This is the floor of a small indoor robot car, and everything else stands on it. We need 3,000 a year. Datum: top face, midway between the axles, x to the rear, y across.

- Four motor brackets, feet 20 x 18.5 mm, with M3 holes at x ±36 and ±48, y ±26 and ±35.5.
- M3 posts at (-85, ±15), (-27, ±15), (4, ±15), (34, ±15) and (88.5, ±36).
- An upright plate, 3 mm thick, centred on x 92. Its two tabs are 5 mm wide and 5 long, at y ±7.5. Pulling out a cell drags each tab back with 7.5 N.
- Wheels: inner faces at y ±45.5.

At worst a wheel, its plane at y 64, pushes up with 7.4 N and sideways with 4.25 N at the floor, 24 mm below the datum. Owners also pass leads and straps through the floor.

The part is flat with many holes, so I laser it from 5 mm black acrylic, without a tool. The tabs are 5 mm long and end flush underneath.

The outline is 186.7 x 82 mm, which leaves 4.5 mm to each wheel. Ahead of the middle it narrows to 60 mm, with ears 22 mm long that carry the front brackets. An ear is weakest across its two outer screw holes, where 14.8 mm of width remains. The wheel bends it there with 7.4 x 28.5 + 4.25 x 21.5 = 302 N mm, or 5 MPa, which acrylic bears.

All M3 holes are 3.6 mm, so that brackets and posts can shift a little as they are screwed down. The tab slots are 3.6 x 5.4 mm. Behind them 1.9 mm of sheet remains; 7.5 N on a tab bends that bridge with under 2 MPa. An 18.5 mm hole and two slots near the front take the owner's leads and straps.

The model, in CadQuery:

```python
"""Base. z = 0 is its underside; the datum, its top face, lies at z = 5."""

import cadquery as cq

M3_COARSE = 3.6
WHEELBASE = 125
BASE_T = 5
NOSE_X, TAIL_X, WAIST_HALF, BODY_HALF = -91, 95.7, 30, 41
EAR_HALF, FLARE_FROM_X, FLARE_TO_X = 11, -16, 31
CABLE_HOLE_X, CABLE_HOLE_D = -1, 18.5
BASE_SLOTS = [(-59, 0, 23, M3_COARSE), (-37, 0, M3_COARSE, 34)]  # x, y, length, width
BUMPER_POSTS = [(-85, -15), (-85, 15)]
FRONT_POSTS = [(x, y) for x in (-27, 4) for y in (-15, 15)]
REAR_POSTS = [(34, -15), (34, 15), (88.5, -36), (88.5, 36)]
BATTERY_X = 92
TAB_W = 5
TAB_PITCH = 15
TAB_PLAY = 0.4
TAB_SLOT = 3.6
BRACKET_Y = 40.5
FOOT_HOLE_X = 6
FOOT_HOLE_Y = (-5, -14.5)
FOOT_HOLES = [(s * FOOT_HOLE_X, y) for s in (-1, 1) for y in FOOT_HOLE_Y]
MOUNT_X = 20.5

ear_x = MOUNT_X - WHEELBASE / 2
# x, y, corner radius
half = [(NOSE_X, WAIST_HALF, 2), (ear_x - EAR_HALF, WAIST_HALF, 3), (ear_x - EAR_HALF, BODY_HALF, 2), (ear_x + EAR_HALF, BODY_HALF, 2),
        (ear_x + EAR_HALF, WAIST_HALF, 3), (FLARE_FROM_X, WAIST_HALF, 20), (FLARE_TO_X, BODY_HALF, 5), (TAIL_X, BODY_HALF, 5)]
bracket_holes = [(sx * (WHEELBASE / 2 - MOUNT_X) + x, sy * (BRACKET_Y + y))
                 for sx in (-1, 1) for sy in (-1, 1) for x, y in FOOT_HOLES]

outline = [(x, y) for x, y, _ in half] + [(x, -y) for x, y, _ in reversed(half)]
base = cq.Workplane("XY").polyline(outline).close().extrude(BASE_T)
for x, y, radius in half:
    base = (
        base.edges("|Z")
        .filter(lambda e: abs(e.Center().x - x) < 0.01 and abs(abs(e.Center().y) - y) < 0.01)
        .fillet(radius)
    )

base = base.faces(">Z").workplane(origin=(0, 0, BASE_T))
for x, y, length, width in BASE_SLOTS:
    base = (
        base.pushPoints([(x, y)])
        .slot2D(max(length, width), min(length, width), 0 if length > width else 90)
        .cutThruAll()
    )

result = (
    base.pushPoints([(CABLE_HOLE_X, 0)])
    .hole(CABLE_HOLE_D)
    .pushPoints(bracket_holes + BUMPER_POSTS + FRONT_POSTS + REAR_POSTS)
    .hole(M3_COARSE)
    .pushPoints([(BATTERY_X, -TAB_PITCH / 2), (BATTERY_X, TAB_PITCH / 2)])
    .rect(TAB_SLOT, TAB_W + TAB_PLAY)
    .cutThruAll()
)
```
